Pairs of links, a left and a right one, form a crawler's chain. Distances across are from the track's middle; the others start at the link's bushing.

- One end is pressed on a bushing whose end is 39.09 mm thick, against its shoulder at 24 mm. The other takes a 28.09 mm pin, 135 mm further on, and lies outside the next link's bushing end.
- That outer end also houses the bushing's nose, which is 39 mm thick and reaches 44 mm, and a lip seal 36 mm across and 6 mm thick.
- Rollers run 39 mm above the pin line. The shoe lies 31 mm below it, on M12 bolts at 45 mm (37 mm across) and 90 mm (45 mm across), with 18 mm square nuts.
- Wheel flanges reach out to 20 mm, roller flanges in to 62 mm and down to 25 mm above the pin line.
- Pull: 25 kN a link.
- 14,800 a year.

The link is offset: its bushing end lies from 24 to 41 mm across and its pin end from 42 to 58, so each link nests in the next with 1 mm of play. A 3 mm boss lengthens the pin's grip and stays below the roller flanges.

At this number forging pays, and it gives 42CrMo4 a tough grain. The dies part at 41 mm, between the halves, with 5° of draft, and 7° in the two windows. Rail and sole carry 3 mm of stock and are machined flat.

The weakest place is the sole at each shoe bolt. It is 23.6 mm wide there and 14 mm high under the nut, and the 12.5 mm hole leaves 11.1 mm of the width. It takes some 14 of the 25 kN, which gives some 90 MPa if the shoe carries nothing.

Next comes the eye round the bushing. The steel there is 17 mm wide, and 19.5 mm high above the 39 mm bore but only some 11 mm below it. The lower side takes 13.5 of the 25 kN, which gives some 72 MPa.

The windows let the nuts in. Each nut drops into a broached seat 19 mm wide, whose sides keep it from turning, so the bolts tighten from below with one spanner. The counterbore for the nose is 40 mm wide and has its floor at 44.25 mm, which leaves 0.25 mm of end play.

The model, in FreeCAD:

```python
"""Left link."""

import math

import FreeCAD as App
import Part
from FreeCAD import Vector

PITCH = 135
RAIL, SOLE = 39, 31  # from the pins to the rail and to the shoe
LINK_IN, LINK_HALF, JOINT_PLAY = 24, 17, 1  # inner face from the middle of the track, each offset half
LINK_MID, LINK_OUT = LINK_IN + LINK_HALF, LINK_IN + 2 * LINK_HALF
EYE_R, HALF_END, RAIL_NOSE, SOLE_NOSE = 30, 102, -4, 8
LINK_DRAFT, WINDOW_DRAFT, LINK_STOCK, LINK_EDGE = 5, 7, 3, 2
PIN_BOSS_D, PIN_BOSS = 46, 3
RAMP_START, RAMP_ANGLE, RAIL_T = 38, 10, 14  # under the rail, each half thins toward its end
WINDOW_W, WINDOW_TOP, WINDOW_FLOOR, WINDOW_R = 31, 22, -12, 11
NUT_SEAT, NUT_SEAT_W, NUT_SEAT_H = -17, 19, 34  # its sides keep the square nut from turning
SHOE_BOLTS, SHOE_HOLE = ((45, 37), (90, 45)), 12.5  # pattern 74 and 90 across
PIN_D = 28
PIN_END = LINK_OUT + PIN_BOSS + 1
BUSHING_END_D, BUSHING_NOSE, LEAD_IN = 39, 3, 0.5  # a bushing's ends pass through the inner links and stand in the outer ones
NOSE_SEAT_D = 40
END_PLAY = 0.25
CHAIN_SEAL_D = 36
CHAIN_SEAL_SEAT = 4.5
NOSE_SEAT = BUSHING_NOSE + END_PLAY
SHOE_W = 400
ACROSS = Vector(0, 1, 0)


def polar(r, angle, centre=(0, 0)):
    return centre[0] + r * math.cos(math.radians(angle)), centre[1] + r * math.sin(math.radians(angle))


def tangent(point, r, side):
    """The angle at which a line from point touches a circle; side 1 is anticlockwise from the point."""
    return math.degrees(math.atan2(point[1], point[0]) + side * math.acos(r / math.hypot(*point)))


def link_half(end, y, inset=0):
    """Outline of one offset half, inset by its draft: end 0 lies round the bushing, end 1 round the pin."""
    r = EYE_R - inset
    noses = []
    for x, z, side in ((RAIL_NOSE, RAIL + LINK_STOCK, 1), (SOLE_NOSE, -SOLE - LINK_STOCK, -1)):
        angle = tangent((x, z), EYE_R, side)
        z -= side * inset
        x = (r - z * math.sin(math.radians(angle))) / math.cos(math.radians(angle))
        noses.append((polar(r, angle), (x, z)))
    (top_touch, top), (bottom_touch, bottom) = noses
    corners = [top_touch, top, (HALF_END - inset, top[1]), (HALF_END - inset, bottom[1]), bottom, bottom_touch, (-r, 0)]
    *corners, nose = [Vector(PITCH - x if end else x, y, z) for x, z in corners]
    edges = [Part.LineSegment(a, b).toShape() for a, b in zip(corners, corners[1:])]
    edges.append(Part.Arc(corners[-1], nose, corners[0]).toShape())
    return Part.Wire(edges)


def link_window(x, y, inset=0):
    left, right = x - WINDOW_W / 2 + inset, x + WINDOW_W / 2 - inset
    top, floor = WINDOW_TOP - inset, WINDOW_FLOOR + inset
    r_top, r_floor = WINDOW_R - inset, WINDOW_R / 2 - inset
    corners = (
        ((right - r_top, top - r_top), r_top, 0),
        ((left + r_top, top - r_top), r_top, 90),
        ((left + r_floor, floor + r_floor), r_floor, 180),
        ((right - r_floor, floor + r_floor), r_floor, 270),
    )
    arcs = []
    for centre, r, start in corners:
        points = [polar(r, start + turn, centre) for turn in (0, 45, 90)]
        arcs.append([Vector(px, y, pz) for px, pz in points])
    edges = []
    for arc, following in zip(arcs, arcs[1:] + arcs[:1]):
        edges.append(Part.Arc(*arc).toShape())
        edges.append(Part.LineSegment(arc[-1], following[0]).toShape())
    return Part.Wire(edges)


def link_ramp(x, y, way):
    """The space beside a half's thinned web, on the side of the web that way points to."""
    draft = LINK_HALF * math.tan(math.radians(WINDOW_DRAFT))
    sections = []
    for depth, inset in ((way * LINK_HALF, 0), (0, draft)):
        half_w = HALF_END - RAMP_START + LINK_HALF / 2 - inset
        top = RAIL - RAIL_T + draft - inset
        bottom = RAIL - RAIL_T + draft - PITCH + inset
        corners = [(-half_w, bottom), (half_w, bottom), (half_w, top), (-half_w, top), (-half_w, bottom)]
        sections.append(Part.makePolygon([Vector(px, depth, pz) for px, pz in corners]))
    ramp = Part.makeLoft(sections, True, True)
    ramp.Placement = App.Placement(Vector(x, y, 0), App.Rotation(Vector(0, 0, 1), RAMP_ANGLE))
    return ramp


def link_forging():
    """The left link as it leaves the dies."""
    inset = LINK_HALF * math.tan(math.radians(LINK_DRAFT))
    inner_half = Part.makeLoft([link_half(0, LINK_MID), link_half(0, LINK_IN, inset)], True, True)
    outer_half = Part.makeLoft([link_half(1, LINK_MID), link_half(1, LINK_OUT, inset)], True, True)
    link = inner_half.fuse(outer_half).removeSplitter()
    rims = [e for e in link.Edges if min(abs(e.CenterOfMass.y - y) for y in (LINK_IN, LINK_OUT)) < 0.01]
    link = link.makeFillet(LINK_EDGE, rims)

    link = link.cut(link_ramp(RAMP_START, LINK_IN, -1))
    link = link.cut(link_ramp(PITCH - RAMP_START, LINK_OUT, 1))

    boss = Part.makeCone(PIN_BOSS_D / 2, PIN_BOSS_D / 2 - PIN_BOSS, PIN_BOSS, Vector(PITCH, LINK_OUT, 0), ACROSS)
    link = link.fuse(boss).removeSplitter()

    inset = LINK_HALF * math.tan(math.radians(WINDOW_DRAFT))
    for face in (LINK_IN, LINK_OUT):
        for x, _ in SHOE_BOLTS:
            link = link.cut(Part.makeLoft([link_window(x, face), link_window(x, LINK_MID, inset)], True, True))
    return link.removeSplitter()


def make_left_link():
    link = link_forging()
    # rail and sole
    link = link.common(Part.makeBox(2 * PITCH, SHOE_W, RAIL + SOLE, Vector(-PITCH / 2, -SHOE_W / 2, -SOLE)))
    # play for the next link
    link = link.cut(Part.makeBox(PITCH, JOINT_PLAY, PITCH, Vector(HALF_END + JOINT_PLAY, LINK_MID, -PITCH / 2)))

    link = link.cut(Part.makeCylinder(BUSHING_END_D / 2, PIN_END, Vector(0, 0, 0), ACROSS))
    link = link.cut(Part.makeCylinder(PIN_D / 2, PIN_END, Vector(PITCH, 0, 0), ACROSS))
    for x, _ in SHOE_BOLTS:
        link = link.cut(Part.makeBox(NUT_SEAT_W, PIN_END, NUT_SEAT_H, Vector(x - NUT_SEAT_W / 2, 0, NUT_SEAT)))

    seat = Vector(PITCH, LINK_MID, 0)
    link = link.cut(Part.makeCylinder(NOSE_SEAT_D / 2, NOSE_SEAT, seat, ACROSS))
    link = link.cut(Part.makeCylinder(CHAIN_SEAL_D / 2, NOSE_SEAT + CHAIN_SEAL_SEAT, seat, ACROSS))
    for mouth, bore in (
        (Vector(0, LINK_IN, 0), BUSHING_END_D),
        (Vector(PITCH, LINK_MID + NOSE_SEAT + CHAIN_SEAL_SEAT, 0), PIN_D),
    ):
        link = link.cut(Part.makeCone(bore / 2 + LEAD_IN, bore / 2 - LEAD_IN, 2 * LEAD_IN, mouth, ACROSS))

    for x, y in SHOE_BOLTS:
        link = link.cut(Part.makeCylinder(SHOE_HOLE / 2, SOLE, Vector(x, y, -SOLE)))
    return link.removeSplitter()


result = make_left_link()
Part.show(result)
```
